The core of a servo motor's rotor is 50 mm long and built from 100 sheets, 80,000 a year, on a shaft seat of 28.05 mm with one straight key, 6 mm wide and standing 2.5 mm out of the seat. It carries two rows of six arc magnets, each spanning 52° with an inner radius of 24.05 mm, and to quieten the motor the rear row must sit 10° round from the front one. Peak torque is 13.5 Nm at up to 4,200 rpm, and the magnets are glued on by hand, so they have to find their places without a jig.

Two kinds of sheet would need two dies. One is enough if the keyway lies 5° off the middle of a magnet: fifty sheets go on one way and fifty turned over, and the rows stand 10° apart on a straight key.

The rim is 48 mm, which leaves a 0.05 mm glue line. Between the magnets 8° is free, about 3.4 mm, and a rib 3 mm wide and 1 mm high stands in each gap to place them. At 13.5 Nm the twelve magnets share about 560 N, or 47 N each, which glue and ribs carry easily.

The bore is 28 mm, so the core goes on warm and grips. Its keyway is 6.05 mm wide and 2.8 mm deep, clear of the key's top.

The material is M400-50A, 0.5 mm thick. A compound die cuts bore and rim in one stroke, so they are concentric and the rotor needs little balancing.

CAD program (CadQuery, mm):

```python
"""Rotor lamination."""

import cadquery as cq

SHEET_T = 0.5
SLOTS, POLES = 18, 6
SLOT_PITCH = 360 / SLOTS
PUNCH_RADIUS = 0.25
CORE_D, CORE_BORE = 48, 28
RIB_W, RIB_H = 3, 1
STAGGER = SLOT_PITCH / 2
KEY_W = 6
KEY_PLAY = 0.05
HUB_KEYWAY = 2.8


def rotor_blank():
    """The rotor lamination's rim: a rib between each two magnets, turned by half the stagger from the keyway."""
    rib = (
        cq.Workplane("XY")
        .box(2 * RIB_H, RIB_W, SHEET_T, centered=(True, True, False))
        .edges("|Z")
        .fillet(PUNCH_RADIUS)
    )
    ribs = (
        cq.Workplane("XY")
        .polarArray(CORE_D / 2, (STAGGER + 360 / POLES) / 2, 360, POLES)
        .eachpoint(lambda loc: rib.val().moved(loc))
    )
    return cq.Workplane("XY").circle(CORE_D / 2).extrude(SHEET_T).union(ribs)


def rotor_eye():
    keyway = (
        cq.Workplane("XY")
        .box(CORE_BORE / 2 + HUB_KEYWAY, KEY_W + KEY_PLAY, SHEET_T, centered=(False, True, False))
        .edges("|Z")
        .fillet(PUNCH_RADIUS)
    )
    return cq.Workplane("XY").circle(CORE_BORE / 2).extrude(SHEET_T).union(keyway)


result = rotor_blank().cut(rotor_eye())
```
